Design the piece that carries the hinge of a vacuum chamber's flap on the chamber's lid. From the lid's surface under the hinge axis, x pointing back, the axis runs along y at 18.5 mm height. Two 695 bearings (13 x 4 mm) have their outer faces at y ±54.5. The lid has M3 threads at (16, ±49), (35.5, ±49) and (11, 21), and the hinge must shift 2 mm either way along x when the flap is fitted. Two arms, 10 mm wide at y ±41, sweep a radius of 12 mm round the axis. A belt drive between y -6 and 11 comes down to 5.6 mm above the lid. The actuator's bracket stands 8 mm above the lid on M3 screws at x 31.6 and 55.6, y 10.5. The belt pulls with 47 N at 5 bar, and with up to 66 N at the 7 bar that the air may reach. Yearly need: 25.

Bearings and actuator share one piece, so the belt's pull stays inside it and doesn't work on the lid's screws. It is milled from 6061: an 8 mm base, 74 x 111 mm, with two 5 mm lugs.

Each bearing goes in from outside, 4 mm deep against a 1 mm shoulder, and an M2.5 screw with a washer keeps it there. The seats are bored in two set-ups. An error of 0.05 mm over about 105 mm tilts the shaft by some 2 minutes of arc, which these bearings accept. The arms' circle comes down to 6.5 mm above the lid, so the base has wells 2 mm deep below them, and one 3.5 mm deep under the belt. Five counterbored slots with 4 mm of travel give the adjustment along x.

CAD program (CadQuery, mm):

```python
"""Hinge base. The origin lies on the lid, under the hinge axis."""

import math

import cadquery as cq

CLEARANCE = {2.5: 2.9, 3: 3.4, 4: 4.5, 5: 5.5, 6: 6.6}
COUNTERBORE = {3: 6.5, 4: 8}
LEAD_IN = 0.3
BEARING_GRIP = 0.01
HINGE_BASE_T, HINGE_HIGH, HINGE_BASE_X, HINGE_BASE_Y = 8, 18.5, (-8.5, 65.5), 54.5
LUG_T, LUG_REACH, LUG_R, LUG_LEDGE, RETAINER = 5, 8, 3, 1, (5, -6.9)
LUG_BORE = 11.5  # inside the shoulder of the bearing seat
HINGE_BEARING = (5, 7.6, 13, 4)  # 695: bore, inner ring, outside, width
BASE_SLOTS, BASE_SLOT_TRAVEL, BASE_SLOT_SINK = [(x, s * 49) for x in (16, 35.5) for s in (-1, 1)] + [(11, 21)], 4, 4
BELT_WELL, BELT_WELL_DEEP, HUB_WELL_DEEP = ((-2, 22), (-8, 13)), 3.5, 2
ARM_Y = 41
ARM_T = 10
FLAP_BELT_SPAN = 47
BELT_SLOPE = 22
ACTUATOR = (FLAP_BELT_SPAN * math.cos(math.radians(BELT_SLOPE)), -11)  # on the shaft, at the mounting face
BRACKET_SCREW = (12, 21.5)


def block(xs, ys, zs, r=0, along="|Z"):
    """A box between limits, its edges along one axis rounded."""
    size = [b - a for a, b in (xs, ys, zs)]
    box = cq.Workplane("XY").box(*size, centered=False).translate((xs[0], ys[0], zs[0]))
    return box.edges(along).fillet(r) if r else box


def about(size, middle=0):
    return middle - size / 2, middle + size / 2


front, top = HINGE_BASE_X[0], HINGE_HIGH + LUG_REACH

base = (
    block(HINGE_BASE_X, about(2 * (HINGE_BASE_Y + LUG_LEDGE)), (0, HINGE_BASE_T))
    .edges("|Z and <X").fillet(1)
    .edges("|Z and >X").fillet(3)
)
lug = block((front, LUG_REACH), (HINGE_BASE_Y - LUG_T, HINGE_BASE_Y), (0, top), LUG_R, "|Y and >Z")
p = base.union(lug).union(lug.mirror("XZ"))

p = p.cut(block(*BELT_WELL, (HINGE_BASE_T - BELT_WELL_DEEP, HINGE_BASE_T), 2.7))

hub_well = block((front - 5, LUG_REACH), about(ARM_T + 2, ARM_Y), (HINGE_BASE_T - HUB_WELL_DEEP, HINGE_BASE_T), 2.7)
retainer = (
    cq.Workplane("XZ", origin=(RETAINER[0], HINGE_BASE_Y, HINGE_HIGH + RETAINER[1]))
    .circle(2.5 / 2)
    .extrude(LUG_T)
)
# A fitting bore with its lead-in.
seat_r = (HINGE_BEARING[2] - BEARING_GRIP) / 2
shoulder = HINGE_BASE_Y - HINGE_BEARING[3]
seat = (
    cq.Workplane("XY", origin=(0, 0, HINGE_HIGH))
    .polyline([
        (0, HINGE_BASE_Y),
        (seat_r + LEAD_IN, HINGE_BASE_Y),
        (seat_r, HINGE_BASE_Y - LEAD_IN),
        (seat_r, shoulder),
        (LUG_BORE / 2, shoulder),
        (LUG_BORE / 2, HINGE_BASE_Y - LUG_T),
        (0, HINGE_BASE_Y - LUG_T),
    ])
    .close()
    .revolve(360, (0, 0, 0), (0, 1, 0))
)
for tool in (hub_well, retainer, seat):
    p = p.cut(tool).cut(tool.mirror("XZ"))

p = (
    p.copyWorkplane(cq.Workplane("XY", origin=(0, 0, HINGE_BASE_T)))
    .pushPoints([(ACTUATOR[0] + s * BRACKET_SCREW[0], ACTUATOR[1] + BRACKET_SCREW[1]) for s in (-1, 1)])
    .hole(3, HINGE_BASE_T)
)
for width, depth in ((COUNTERBORE[3], BASE_SLOT_SINK), (CLEARANCE[3], HINGE_BASE_T)):
    p = (
        p.copyWorkplane(cq.Workplane("XY", origin=(0, 0, HINGE_BASE_T)))
        .pushPoints(BASE_SLOTS)
        .slot2D(BASE_SLOT_TRAVEL + width, width)
        .cutBlind(-depth)
    )

result = p
```
